Design the fixed part of an outrunner motor that drives a propeller at up to 8,000 rpm. Heights are from its mounting face.

- **Mount:** four M4 screws from below, evenly spaced on a 30 mm circle, reaching 6.5 mm above the face.
- **Bearings:** two of 8 × 19 × 6 mm, at 5 to 11 and 47 to 53 mm. The shaft slides in their inner rings. The propeller pulls the lower bearing upward with 78 N.
- **Stator:** 23 mm bore, from 22 to 47 mm. It passes on 3 N m at peak.
- **Room:** the winding leaves 27 mm across from 17 mm upward, and near the axis the turning cap begins at about 58 mm.

Both bearings must line up, and the stator must run true to them, as the air gap is only 0.45 mm. It works in the open air. Quantity: 1,600 a year.

One hollow column carries bearings and stator, so all the diameters that must agree belong to one turned part. It is aluminium bar; the feet are milled and tapped afterwards.

The bearing seats are 18.99 mm, a light press on 19. Between them the bore narrows to 16.5 mm, which leaves a shoulder above the lower bearing. The 78 N pull goes into this shoulder and not into the press fit.

Outside, the column is 22.95 mm, with 0.025 mm all round for adhesive. At 22 mm it steps out to 25 mm and sets the stator's height, still inside the winding. Peak torque puts only 0.15 MPa on the bond. About 2 mm of wall remains round the upper bearing.

The foot is a 31 mm disc with four lobes of 5 mm radius, 7 mm thick and tapped right through, so the screws use 6.5 mm of thread. Red anodising protects it.

The model, in FreeCAD:

```python
"""Motor base."""

import math
import FreeCAD as App
import Part
from FreeCAD import Vector

ARMS = {"front left": -45, "rear left": 45, "rear right": 135, "front right": 225}
LEAD_IN = 0.3
MOTOR_PCD, FOOT_R, FOOT_H, FLANGE_D, FOOT_BLEND = 30, 5, 7, 31, 3
NECK_D, COLUMN_D, COLUMN_BORE, COLUMN_H = 25, 23, 16.5, 53
BEARING_D = 19
BEARING_W = 6
SEAT_FIT = 0.01
BEARING_Z = (5, COLUMN_H - BEARING_W)
STATOR_Z = 22
BOND = 0.05


def on_arm(angle, u, v):
    c, s = math.cos(math.radians(angle)), math.sin(math.radians(angle))
    return Vector(u * c - v * s, u * s + v * c, 0)


MOTOR_HOLES = [on_arm(a, MOTOR_PCD / 2, 0) for a in ARMS.values()]
SEAT_R = (BEARING_D - SEAT_FIT) / 2

# blend between flange and foot, for an arm along +x
hole = Vector(MOTOR_PCD / 2, 0, 0)
reach = FLANGE_D / 2 + FOOT_BLEND
u = (reach**2 + hole.x**2 - (FOOT_R + FOOT_BLEND)**2) / (2 * hole.x)
centre = Vector(u, math.sqrt(reach**2 - u**2), 0)
on_flange = centre * (FLANGE_D / 2 / reach)
on_foot = hole + (centre - hole) * (FOOT_R / (FOOT_R + FOOT_BLEND))
inward = (on_flange + on_foot) * 0.5 - centre
on_blend = centre + inward * (FOOT_BLEND / inward.Length)

outline = []
for a in ARMS.values():
    p1 = on_arm(a, on_flange.x, -on_flange.y)
    p2 = on_arm(a, on_foot.x, -on_foot.y)
    p3 = on_arm(a, on_foot.x, on_foot.y)
    p4 = on_arm(a, on_flange.x, on_flange.y)
    p5 = on_arm(a + 90, on_flange.x, -on_flange.y)
    outline += [
        Part.Arc(p1, on_arm(a, on_blend.x, -on_blend.y), p2).toShape(),
        Part.Arc(p2, on_arm(a, MOTOR_PCD / 2 + FOOT_R, 0), p3).toShape(),
        Part.Arc(p3, on_arm(a, on_blend.x, on_blend.y), p4).toShape(),
        Part.Arc(p4, on_arm(a + 45, FLANGE_D / 2, 0), p5).toShape(),
    ]
foot = Part.Face(Part.Wire(outline)).extrude(Vector(0, 0, FOOT_H))

neck = Part.makeCylinder(NECK_D / 2, STATOR_Z)
column = Part.makeCylinder(COLUMN_D / 2 - BOND / 2, COLUMN_H)
base = foot.fuse(neck).fuse(column).removeSplitter()

base = base.cut(Part.makeCylinder(COLUMN_BORE / 2, COLUMN_H))
base = base.cut(Part.makeCylinder(SEAT_R, BEARING_Z[0] + BEARING_W))
base = base.cut(Part.makeCylinder(SEAT_R, BEARING_W, Vector(0, 0, BEARING_Z[1])))

rings = [e for e in base.Edges if isinstance(e.Curve, Part.Circle)]
top = [e for e in rings if abs(e.Curve.Center.z - COLUMN_H) < 0.01]
bottom = [e for e in rings if abs(e.Curve.Center.z) < 0.01 and abs(e.Curve.Radius - SEAT_R) < 0.01]
base = base.makeChamfer(LEAD_IN, top + bottom)

for p in MOTOR_HOLES:
    base = base.cut(Part.makeCylinder(4 / 2, FOOT_H, p))  # tapped M4

result = base
Part.show(result)
```
